This part joins a palletizer's welded lift column to its base and passes on a tipping moment of about 700 N m at rest and 850 N m when the arm accelerates; 50 are needed a year. Measured forward (x) and sideways (y) from the lift screw, the column has a 250 mm square post centred at x = -207, two 100 x 50 mm tubes at x = -82 to 18 with outer faces at y = ±137, and gussets reaching 240 mm beyond those faces. Below lie two 40 mm wide pads: one at x = -375, 380 mm long, with M12 threads at y = ±160; one at x = 60, 780 mm long, with threads at ±180 and ±360. The screw's lower bearing has a 57 mm pilot and four M6 screws on a 70 mm circle. Also attach two M8 buffers at (73, ±30), cover blocks by M5 screws at (87.5, ±90 and ±120), and a switch bracket by M4 screws at (17.5 and 30.5, 64).

The foot must spread the column's moment to six bolts and hold the screw's lower bearing true to the rails. I laser cut it from 16 mm S235, which welds well to the tubes.

The outline is a T: 780 mm wide at the front, where the gussets need support, and 380 mm at the rear, where only the post stands. The bolt rows are 435 mm apart, so 850 N m pulls about 2 kN on the rear pair before any weight helps.

Welding distorts the plate. The bearing hole is therefore cut at 53 mm and bored to 57 mm on the finished column, with a 96 mm seat faced 1 mm deep, both set from the rail seats. Four 6.6 mm holes hold the column for that milling. Buffers, bearing and switch bracket screw into threads in the plate. An 80 mm hole vents the closed post.

With only the bearing hole and the vent, the foot couldn't be bolted down or carry its fittings. It therefore has six 13.5 mm holes over the pads' M12 threads, four 5.5 mm holes for the cover blocks' screws, which come from below, and the four 6.6 mm holes at (±55, ±62). Its threads are four M6 right through for the bearing, at (±24.7, ±24.7), two M8 right through for the buffers, and two M4, 8.4 mm deep from above, for the switch bracket.

The model, in build123d:

```python
"""Column foot."""

from collections import defaultdict
from dataclasses import dataclass
from functools import cache
from build123d import *

CROSS_X = (-375, 60)
PAD_LENGTHS = (380, 780)
PAD_BOLTS = ((-160, 160), (-360, -180, 180, 360))
CABINET_X = -332
FOOT_T = 16
SKIM = 1
BORE_STOCK = 4
POST = 250
POST_X = CABINET_X + POST / 2
COLUMN_BACK = CABINET_X + POST
LIFT_UNIT_PILOT = 57
LIFT_UNIT_SEAT = 96
LIFT_UNIT_PCD = 70
LIFT_UNIT_XY = LIFT_UNIT_PCD / 8 ** 0.5  # of the bearing's four screws on that circle
DRILL_POINT = 0.3  # of the diameter, at 118 degrees
RIGHT = (1, 0, 0)
FAR = (0, 1, 0)
UP = (0, 0, 1)
DOWN = (0, 0, -1)
CUT, ON_PLANE = Mode.SUBTRACT, (Align.CENTER, Align.CENTER, Align.MIN)


@dataclass(frozen=True)
class Drilling:
    """A hole in a piece's own coordinates; depth is that of the full diameter."""
    at: tuple
    along: tuple
    d: float
    depth: float
    tap: float = 0
    tap_depth: float = 0
    pitch: float = 0
    countersink: float = 0
    counterbore: tuple = ()
    ream: bool = False


AT, HOLES, BODY, PLACE, SCREWS, JOINS = defaultdict(list), defaultdict(list), {}, {}, {}, []


def spot(at, z=UP, x=None):
    """A place whose z axis points the given way."""
    return Location(Plane(at, x or (FAR if abs(Vector(z).X) > 0.99 else Vector(RIGHT) - Vector(z) * Vector(z).X), z))


def outline(points, plane=Plane.XY):
    """A closed sketch through points; a third number rounds that corner."""
    with BuildSketch(plane) as sketch:
        Polygon(*[p[:2] for p in points], align=None)
        for x, y, r in (p for p in points if len(p) == 3):
            fillet(sketch.vertices().sort_by_distance((x, y, 0))[0], r)
    return sketch.sketch


def rod(d, start, direction, length, mode=Mode.ADD):
    with Locations(spot(start, direction)):
        Cylinder(d / 2, length, align=ON_PLANE, mode=mode)


def drill(name):
    """Cuts the holes that HOLES lists for this piece."""
    tools = []
    for h in HOLES[name]:
        r = h.d / 2
        if h.tap:
            mouth = [(h.tap / 2, 0), (h.tap / 2, h.tap_depth), (r, h.tap_depth)]
        elif h.countersink:
            mouth = [(h.countersink / 2 + 1, -1), (r, h.countersink / 2 - r)]
        elif h.counterbore:
            mouth = [(h.counterbore[0] / 2, 0), (h.counterbore[0] / 2, h.counterbore[1]), (r, h.counterbore[1])]
        else:
            mouth = [(r, 0)]
        section = outline([(0, mouth[0][1]), *mouth, (r, h.depth), (0, h.depth + DRILL_POINT * h.d)], Plane.XZ)
        tools.append(spot(h.at, h.along) * Rot(0, 0, 40) * revolve(section, Axis.Z, mode=Mode.PRIVATE))
    if tools:
        add(tools, mode=CUT)


HOLES["Brake bracket"].append(Drilling((0, 0, 12), DOWN, 4, 5, ream=True))  # belongs to another piece, and cuts nothing in the foot
HOLES["Column foot"] += [
    *[Drilling((x, y, FOOT_T), DOWN, 13.5, FOOT_T + 0.5) for x, ys in zip(CROSS_X, PAD_BOLTS) for y in ys],  # over the pads' M12 threads
    *[Drilling((87.5, y, 0), UP, 5.5, FOOT_T + 0.5) for y in (-120, -90, 90, 120)],  # for the cover blocks' screws, from below
    *[Drilling((x, y, FOOT_T), DOWN, 6.6, FOOT_T + 0.5) for x in (-55, 55) for y in (-62, 62)],  # hold the column for milling
    *[Drilling((x, y, FOOT_T - SKIM), DOWN, 5, FOOT_T + 4, tap=6, tap_depth=FOOT_T + 2, pitch=1)
      for x in (-LIFT_UNIT_XY, LIFT_UNIT_XY) for y in (-LIFT_UNIT_XY, LIFT_UNIT_XY)],  # for the screw's lower bearing
    *[Drilling((73, y, FOOT_T), DOWN, 6.8, FOOT_T + 5, tap=8, tap_depth=FOOT_T + 2.5, pitch=1.25) for y in (-30, 30)],  # for the buffers
    *[Drilling((x, 64, FOOT_T), DOWN, 3.3, 9.8, tap=4, tap_depth=8.4, pitch=0.7) for x in (17.5, 30.5)]]  # for the switch bracket


@cache
def make_column_foot(machined=True):
    back, step, front, rear, wing = CROSS_X[0] - 25, COLUMN_BACK - 20, CROSS_X[1] + 40, PAD_LENGTHS[0] / 2, PAD_LENGTHS[1] / 2
    half = [(back, -rear, 10), (step, -rear, 20), (step, -wing, 10), (front, -wing, 10)]
    with BuildPart() as foot:
        extrude(outline(half + [(x, -y, r) for x, y, r in half[::-1]]), FOOT_T)
        Hole((LIFT_UNIT_PILOT - BORE_STOCK) / 2)
        if machined:
            Hole(LIFT_UNIT_PILOT / 2)
            rod(LIFT_UNIT_SEAT, (0, 0, FOOT_T), DOWN, SKIM, CUT)
        with Locations((POST_X, 0)):
            Hole(40)  # vents the post
        drill("Column foot")
    return foot.part


result = make_column_foot()
```
